- Holds the stem that sets the width of a spray gun's fan, and seals its bore.
- Datum: the body's face round the bore. "In" is into the body.
- Body: M12 x 1 tapped 11.5 mm in, with an 11 mm bore beyond. A shelf lies 8.4 mm from the axis, beside the face.
- Stem, fully open: M8 x 1 thread from 2.5 to 10.5 mm in, plain 6.9 mm shank outwards from there. A 9.5 mm collar at 10.5 mm in must be stopped by this part.
- The stem screws in by 2.5 mm to shut. Its knob's underside then comes to 9.5 mm outside the datum.
- The setting must not creep while spraying.
- Air at 8 bar in the bore pushes outwards with about 76 N.
- 8,000 a year.

The shelf limits the spanner size. A 14 mm hexagon reaches 8.1 mm from the axis and turns freely; a 15 mm one would reach 8.7 mm and foul. So the head is 14 mm across flats and 4.5 mm high, turned from brass C360 and nickel-plated.

The shank is M12 x 1, and sealant closes its thread. Its nose ends 10.5 mm in, where the stem's collar lands on it and stops the opening stroke. The stem's M8 x 1 thread runs inside it, leaving about 1.3 mm of wall under the outer thread.

Outside, a 12.5 mm neck carries the 7 mm bore up to 9 mm, so the knob clears it by 0.5 mm when shut. A groove in that bore, 9.4 mm across, holds a 1.5 mm O-ring at about 17 % squeeze. It keeps the air in, and its friction stops the stem from creeping.

The part in CadQuery (millimetres):

```python
"""Fan bush."""

from math import cos, radians
import cadquery as cq

GROOVE_W = 2.1
GROOVE_DEPTH = 1.2
BUSH_THREAD_D, BUSH_THREAD_PITCH, BUSH_THREAD_START = 12, 1, -10
BUSH_NOSE, BUSH_HEX, BUSH_BORE = -10.5, 14, 7
BUSH_TAP_D, BUSH_TAP_END = 8, -1
FAN_GROOVE = 4

# male thread: chamfer, crest, and the relief at its shoulder
root = round(BUSH_THREAD_D - 1.4 * BUSH_THREAD_PITCH, 1)
relief = max(round(1.5 * BUSH_THREAD_PITCH, 1), 1.5)
chamfer = (BUSH_THREAD_D - root) / 2

# the chamfered round that the hexagon is cut from
hex_corner = BUSH_HEX / cos(radians(30))
hex_round = round(hex_corner, 1) + 0.2

# (diameter, z) corners of the outside
corners = [
    (0, BUSH_NOSE),
    (root, BUSH_NOSE),
    (root, BUSH_THREAD_START),
    (BUSH_THREAD_D, BUSH_THREAD_START + chamfer),
    (BUSH_THREAD_D, -relief),
    (root, -relief),
    (root, 0),
    (BUSH_HEX - 0.4, 0),
    (hex_round, 0.7),
    (hex_round, 4.5 - 0.7),
    (BUSH_HEX - 0.4, 4.5),
    (12.5, 4.5),
    (12.5, 8.5),
    (11.5, 9),
    (0, 9),
]

bush = (
    cq.Workplane("XZ")
    .polyline([(d / 2, z) for d, z in corners])
    .close()
    .revolve(360, (0, 0, 0), (0, 1, 0))
)
bush = bush.intersect(cq.Workplane("XY").polygon(6, hex_corner).extrude(30, both=True))

bore = cq.Workplane("XY", origin=(0, 0, BUSH_NOSE)).circle(BUSH_BORE / 2).extrude(9 - BUSH_NOSE)
tap = cq.Workplane("XY", origin=(0, 0, BUSH_NOSE)).circle(BUSH_TAP_D / 2).extrude(BUSH_TAP_END - BUSH_NOSE)
# O-ring groove
groove = (
    cq.Workplane("XY", origin=(0, 0, FAN_GROOVE))
    .circle(BUSH_BORE / 2 + GROOVE_DEPTH)
    .extrude(GROOVE_W)
)

result = bush.cut(bore).cut(tap).cut(groove)
```
